A small GPS tray at a drone's tail swings by hand between two soft cheeks. This piece is the shaft it swings on.

Measured along the shaft from the tray's centre plane, the cheeks' inner faces are at ±12.7 mm and their outer faces at ±16.5 mm. The tray's soft bosses are 26 mm wide over all, so they should end up squeezed by 0.3 mm each, however hard the end screws are driven. The bores of tray and cheeks will be made to grip whatever diameter you choose, up to 4.5 mm. M2 screws with a 4.8 mm flange, 4 mm long, close both ends.

On a landing the ground pushes the tray up with about 5 N before it turns away. Expect wet grass and grit. Quantity: 1,000 a year.

The squeeze must not depend on the screwdriver, so the shaft runs through both cheeks and is 33 mm long, equal to the distance over their outer faces. The screw flanges seat on its ends and hold the cheeks at their spacing.

A plain round bar does this. I turn it from 7075-T6, anodised against the wet, at 3.5 mm diameter. That leaves 0.75 mm of wall round an M2 thread. In the middle, 5 N over the 25.4 mm between the cheeks gives 5 x 25.4 / 4 = 32 N mm, about 8 MPa in the solid bar, so strength doesn't set the diameter.

Each end is tapped 5.5 mm deep in a hole drilled to 7.5 mm. The 4 mm screw therefore stops 1.5 mm short of the thread's end and always seats on its flange. Chamfers of 0.2 mm on the rims help the bar into the tight soft bores.

CAD program (CadQuery, mm):

```python
"""Pivot spacer. It stands along z with one end at z = 0; the tray's centre plane is at z = 16.5."""

import math
import cadquery as cq

M2 = 2
M2_PITCH = 0.4
STANDOFF_D, STANDOFF_THREAD, STANDOFF_DRILL, STANDOFF_CHAMFER, STANDOFF_MOUTH = 3.5, 5.5, 7.5, 0.2, 2.2
CHEEK_SPAN = 25.4
CHEEK_T = 3.8
SPACER_L = CHEEK_SPAN + 2 * CHEEK_T

length = SPACER_L

bar = cq.Workplane("XY").circle(STANDOFF_D / 2).extrude(length).edges("%CIRCLE").chamfer(STANDOFF_CHAMFER)

core = (M2 - M2_PITCH) / 2
point = core / math.tan(math.radians(59))
for end, way in ((0, 1), (length, -1)):
    bore = [(0, 0), (STANDOFF_MOUTH / 2, 0), (M2 / 2, (STANDOFF_MOUTH - M2) / 2), (M2 / 2, STANDOFF_THREAD), (core, STANDOFF_THREAD),
            (core, STANDOFF_DRILL), (0, STANDOFF_DRILL + point)]
    bar = bar.cut(
        cq.Workplane("XZ")
        .polyline([(r, end + way * z) for r, z in bore])
        .close()
        .revolve(360, (0, 0, 0), (0, 1, 0))
    )

result = bar
```
